Each tail panel of a small aircraft has a servo in a tray under its upper skin, and needs a flat cover that closes the bay flush, comes off with four ST2.2 screws once the pushrod is off the servo's arm, and lets that arm through. About the bay's centre, the recess in the skin is 54.4 x 44.4 mm, 1 mm deep with 2.5 mm corners, and the screw bosses stand on 39 x 29 mm; the arm, 1.6 mm thick, swings fore and aft in a plane 15.5 mm to one side, from a shaft 8 mm aft of centre, and at skin level sweeps from about 6.5 mm ahead of the shaft to 4.5 mm aft of it. The left bay mirrors the right one, and 2,000 covers are used a year, outdoors.

Nothing here needs a third dimension, so the cover is stamped from 1 mm ASA sheet on a steel-rule die and needs no mould. Plain ABS would cut as well, but it turns brittle in sunlight and so wouldn't meet the outdoor use. The sheet is ASA right through, not ABS with a skin of ASA on one face, since the left cover turns the other face to the sun. The sheet's thickness fills the recess flush. At 54 x 44 mm it has 0.2 mm of air on each side.

Four 2.4 mm holes clear the screws. The arm's slot is 18 x 3.6 mm: 1 mm free on each side of the arm, and long enough for its full sweep, from 2 mm ahead of the centre to 16 mm aft. It ends more than 2 mm from the nearest screw hole.

Because the piece is flat and the same on both faces, turning it over makes the left cover. One die therefore serves both tails.

The part in CadQuery (millimetres):

```python
"""Tail servo cover, of solid ASA sheet. x runs aft from the bay's centre, z toward the arm's side, and y through the sheet from the middle of its thickness."""

import cadquery as cq

SERVO = dict(axis=8, arm=15.5)  # about the middle of its case
COVER_L, COVER_W, COVER_T, COVER_SCREWS = 54, 44, 1, (39, 29)
ARM_SLOT = (17, 3.6)
TAPPING_CLEAR = 2.4


def corners(size):
    return [(i * size[0] / 2, j * size[1] / 2) for i in (-1, 1) for j in (-1, 1)]


slotted = True

cover = cq.Workplane("XZ").box(COVER_L, COVER_W, COVER_T).edges("|Y").fillet(2.5)
cover = cover.cut(
    cq.Workplane("XZ")
    .pushPoints(corners(COVER_SCREWS))
    .circle(TAPPING_CLEAR / 2)
    .extrude(COVER_T, both=True)
)
if slotted:
    cover = cover.cut(
        cq.Workplane("XZ")
        .center(SERVO["axis"] - 1, SERVO["arm"])
        .slot2D(ARM_SLOT[0] + 1, ARM_SLOT[1])
        .extrude(COVER_T, both=True)
    )

result = cover
```
